Pupils give their desk robot light props to hold, such as a paper flag on a stick. The hand is fixed to the arm and doesn't move by itself.

What it must do and fit, from the centre of the wrist face, x toward the finger tips, in mm:
- Hold a round stick 8 thick, slid in from the side, with a prop of up to 10 g. The stick mustn't fall out past the fingers.
- Fit the wrist: two arm halves close round it. They form a wall from x 0 to −1.9 with a round hole of 4.8, and behind it a pocket 7.8 wide in z and at least 12 in y.
- Stay put without turning, with no fastener of its own.
- Match the arm's end, about 18 square.
- Bear 2.5 N at the finger tips from a child's pull.
- Have no sharp edges.

Needed: 6,000 a year.

The arm closes round the hand, so the fixing can be part of it: a 4.6 mm neck through the wall and a flange 7 × 7.4 mm behind. The pocket leaves the flange 0.2 mm a side, so it can't turn.

The grip is a 9 mm round opening through the hand. Its mouth narrows to 6.6 mm between the fingers, so an 8 mm stick slides in from the side but can't drop out forward. It has 1 mm of play across the hand and about 2.5 mm toward the mouth, as the opening runs on a little before it narrows. It can still slip out lengthwise, so a prop needs a collar on its stick. The finger edges are rounded by 0.9 mm.

A 2.5 N pull some 18 mm out puts 45 N mm on the neck. With its 2 mm core hole that is about 5 MPa, easy for ABS.

A solid palm would sink as it cools. Two pockets and a central hole core it from the wrist side, the hole stopping 2.2 mm short of the grip. They run along x while the mould opens along z, so they take one slide. The grip widens both ways from the parting for draft.

CAD program (build123d, mm):

```python
"""Hand."""

import math
from bisect import bisect
from itertools import accumulate
from build123d import *

WRIST_NECK, WRIST_FLANGE, WRIST_LENGTH = 4.6, (1.6, 7, 7.4), 2
HAND_ROWS = [(0.1, -8.5, 8.5, -8.5, 8.5, 3, 0), (5, -9.1, 9.1, -8.8, 8.8, 2.9, 0), (20.5, -9.5, 9.5, -8.9, 8.9, 2.7, 0)]
HAND_DOME, GRIP_X, GRIP_D, GRIP_MOUTH, FINGER_EDGE = 11, 9.3, 9, 6.6, 0.9


def slope(degrees):
    return math.tan(math.radians(degrees))


def rod(tip, root, d, draft=0):
    """A round boss or core pin, d across at its tip and growing toward its root."""
    run = Vector(root) - Vector(tip)
    plane = Plane(tip, z_dir=run)
    if not draft:
        return Solid.make_cylinder(d / 2, run.length, plane)
    return Solid.make_cone(d / 2, d / 2 + run.length * slope(draft), run.length, plane)


def block(xs, ys, zs):
    low, high = Vector(min(xs), min(ys), min(zs)), Vector(max(xs), max(ys), max(zs))
    return Solid.make_box(*(high - low), Plane(low))


def rib(xs, ys, zs, along, draft=0.6):
    """A rib or core blade. Along its axis the pair is (tip, root); the other pairs hold at the tip."""
    spans, k = [xs, ys, zs], "XYZ".index(along)
    ends = []
    for level, grow in zip(spans[k], (0, abs(spans[k][1] - spans[k][0]) * slope(draft))):
        (a0, a1), (b0, b1) = [(min(s) - grow, max(s) + grow) for s in (spans[(k + 1) % 3], spans[(k + 2) % 3])]
        corners = [(level, a, b) for a, b in ((a0, b0), (a1, b0), (a1, b1), (a0, b1))]
        ends.append(Wire.make_polygon([c[-k:] + c[:-k] for c in corners]))
    return Solid.make_loft(ends, ruled=True)


def section(x, y0, y1, z0, z1, n, mid, slope, side):
    """The outline across X at x: y0 to y1 wide at height mid, z0 to z1 high. n: 2 an ellipse, 3 full, 6 nearly square; (above, below) if they differ. Both halves lean in from mid by slope, the draft."""
    y, half, edges = (y0 + y1) / 2, (y1 - y0) / 2, []
    for high, power in zip((z1 - mid, z0 - mid), n if isinstance(n, tuple) else (n, n)):
        if abs(high) < 1e-6:
            edges.append(Edge.make_line((x, y1, mid), (x, y0, mid)))
            continue
        lean = min(slope * abs(high), 0.6 * half)
        turns = [k * math.pi / 400 for k in range(401)]
        rise = [abs(math.sin(t)) ** (2 / power) if 0 < k < 400 else 0 for k, t in enumerate(turns)]
        fine = [Vector(x, y + (half - lean * r) * math.copysign(abs(math.cos(t)) ** (2 / power), math.cos(t)), mid + high * r) for t, r in zip(turns, rise)]
        run = [0, *accumulate((b - a).length for a, b in zip(fine, fine[1:]))]
        spots = [(bisect(run, s := run[-1] * k / 12) - 1, s) for k in range(1, 12)]
        points = [fine[0], *(fine[i] + (fine[i + 1] - fine[i]) * ((s - run[i]) / (run[i + 1] - run[i])) for i, s in spots), fine[-1]]
        ways = [Vector(0, -lean, way * high).normalized() * (run[-1] / 12) for way in (1, -1)]
        edges.append(Edge.make_spline(points, ways, parameters=list(range(13)), scale=False))
    return Wire([edges[side < 0], Edge.make_line((x, y0, mid), (x, y1, mid))] if side else edges)


def rounded(s, depth, how):
    """Rows that close the end s over depth: a "dome", a barrel about "y" or "z" (which narrows at its tip, for draft), or "flat" with an edge of that radius."""
    x, y0, y1, z0, z1, n, mid = s
    y, out = (y0 + y1) / 2, []
    for f in (0.12, 0.2, 0.3, 0.4, 0.5, 0.6, 0.7, 0.8, 0.87, 0.93, 0.97, 0.99, 1):
        fy, fz = {"dome": (f, f), "y": (1, f), "z": (f, 1 - (1 - f) ** 4 * 1.3), "flat": (1, 1)}[how]
        edge = abs(depth) * (1 - f) * (how == "flat")
        out.append((x + depth * (1 - math.sqrt(1 - f * f)), y + (y0 - y) * fy + edge, y + (y1 - y) * fy - edge, mid + (z0 - mid) * fz + edge, mid + (z1 - mid) * fz - edge, n, mid))
    return out


def even(rows):
    """Rows at even steps, on curves that pass through the given ones and never overshoot them: a loft through uneven sections bulges."""
    flat = [(*r[:5], *(r[5] if isinstance(r[5], tuple) else (r[5], r[5])), r[6]) for r in rows]
    steps = [math.hypot(b[0] - a[0], max(abs(v - u) for u, v in zip(a[1:5], b[1:5]))) for a, b in zip(flat, flat[1:])]
    rates = [[(v - u) / h for u, v in zip(a, b)] for a, b, h in zip(flat, flat[1:], steps)]
    slopes = [rates[0], *([2 * p * q / (p + q) if p * q > 0 else 0 for p, q in zip(a, b)] for a, b in zip(rates, rates[1:])), rates[-1]]
    out, count = [], min(max(round(sum(steps) / 15), 20), 40)
    for i in range(count):
        s, k = i * sum(steps) / (count - 1), 0
        while k < len(steps) - 1 and s > steps[k]:
            s, k = s - steps[k], k + 1
        t, h = s / steps[k], steps[k]
        r = [(1 + 2 * t) * (1 - t) ** 2 * a + t * (1 - t) ** 2 * h * p + t * t * (3 - 2 * t) * b + t * t * (t - 1) * h * q for a, b, p, q in zip(flat[k], flat[k + 1], slopes[k], slopes[k + 1])]
        out.append((*r[:5], (r[5], r[6]), r[7]))
    return out


def laid(rows, wall, start, end, past):
    rows = [(*r[:5], r[5] if len(r) > 5 else 2.5, r[6] if len(r) > 6 else (r[3] + r[4]) / 2) for r in rows]
    if wall:
        slope = lambda k, i: (rows[min(k + 1, len(rows) - 1)][i] - rows[max(k - 1, 0)][i]) / (rows[min(k + 1, len(rows) - 1)][0] - rows[max(k - 1, 0)][0])
        rows = [(r[0], *(r[i] + wall * math.hypot(1, slope(k, i)) * (1 if i % 2 else -1) for i in range(1, 5)), *r[5:]) for k, r in enumerate(rows)]
    for way, how in ((1, start), (-1, end)):
        first, rest = (rows[0], rows[1:]) if way > 0 else (rows[-1], rows[-2::-1])
        first = (first[0] + way * (wall if how else -past * bool(wall)), *first[1:])
        rows = ((rounded(first, way * max(how[0] - wall, 1), how[1]) if how else [first]) + rest)[::way]
    return even(rows)


def body(rows, wall=0.0, start=None, end=None, side=0, past=1.0, draft=1.5, at=Plane.XY):
    """A smooth solid along X through rows (x, y0, y1, z0, z1, n, mid); n and mid may be left off; mid = z0 (a flat bottom) is for solid bodies with square or dome ends only.
    start, end: (depth, "dome", "y", "z" or "flat") closes that end inside the first or last x, round or with an edge radius, and the next row lies further in than depth; None cuts it square and leaves it open.
    With wall: the room inside, which runs past an open end. side: 1 or -1 gives only what lies above or below mid; a room then reaches 1 past it, so that a half shell is the one less the other. at: where X, Y and Z lie."""
    rows = [(*r[:6], r[6] - side * bool(wall)) for r in laid(rows, wall, start, end, past)]
    near = [(rows[max(k - 1, 0)], rows[min(k + 1, len(rows) - 1)]) for k in range(len(rows))]
    steep = [min(math.hypot(1, max(abs(b[1] - a[1]), abs(b[2] - a[2])) / (b[0] - a[0])), 4) for a, b in near]
    return Solid.make_loft([at * section(*r, math.tan(math.radians(draft)) * s, side) for r, s in zip(rows, steep)])


def hand_pockets(end=-6):
    """Pockets that core the palm from the wrist"""
    return [*[rib((4.4, end), (y * 4.3, y * 6.5), (-4, 4), "X", 1) for y in (1, -1)], rod((2.6, 0, 0), (end, 0, 0), 1.9, 1)]


def grip():
    """The round grip and its flaring mouth, widening both ways from the parting."""
    r, mouth = GRIP_D / 2, GRIP_MOUTH / 2
    half = [(-r, 0), (-0.7 * r, 0.7 * r), (0, r), (2.6, r - 0.5), (5.4, mouth), (8, mouth + 0.5), (9.6, mouth + 2.2), (10.6, mouth + 5), (11, 11)]
    sections = []
    for z in (-11, -5, 0, 5, 11):
        grow = 0.003 * z * z
        side = [Vector(GRIP_X + x - grow * (x < 0), y + grow * (y > 0), z) for x, y in half]
        curve = Edge.make_spline([*[Vector(p.X, -p.Y, z) for p in side[:0:-1]], *side])
        sections.append(Wire([curve, *Wire.make_polygon([curve @ 1, (25, 11, z), (25, -11, z), curve @ 0], close=False).edges()]))
    return Solid.make_loft(sections)


thick, across, high = WRIST_FLANGE
with BuildPart() as hand:
    add(body(HAND_ROWS, end=(HAND_DOME, "dome"), draft=0))
    add(grip(), mode=Mode.SUBTRACT)
    fillet(hand.edges().filter_by(lambda e: e.center().X > 3 and e.bounding_box().size.Z > 0.1), FINGER_EDGE)
    for lean in (1, -1):
        add(Pos(0.2, 0, 0) * Rot(0, lean, 0) * block((-3, 0), (-12, 12), (-12, 12)), mode=Mode.SUBTRACT)
    add(rod((1, 0, 0), (-WRIST_LENGTH, 0, 0), WRIST_NECK))
    for way in (1, -1):
        add(rib((-WRIST_LENGTH - thick, -WRIST_LENGTH - 0.06), (-across / 2, across / 2), (way * high / 2, 0), "Z", 1))
    add(hand_pockets(), mode=Mode.SUBTRACT)

result = hand.part
```
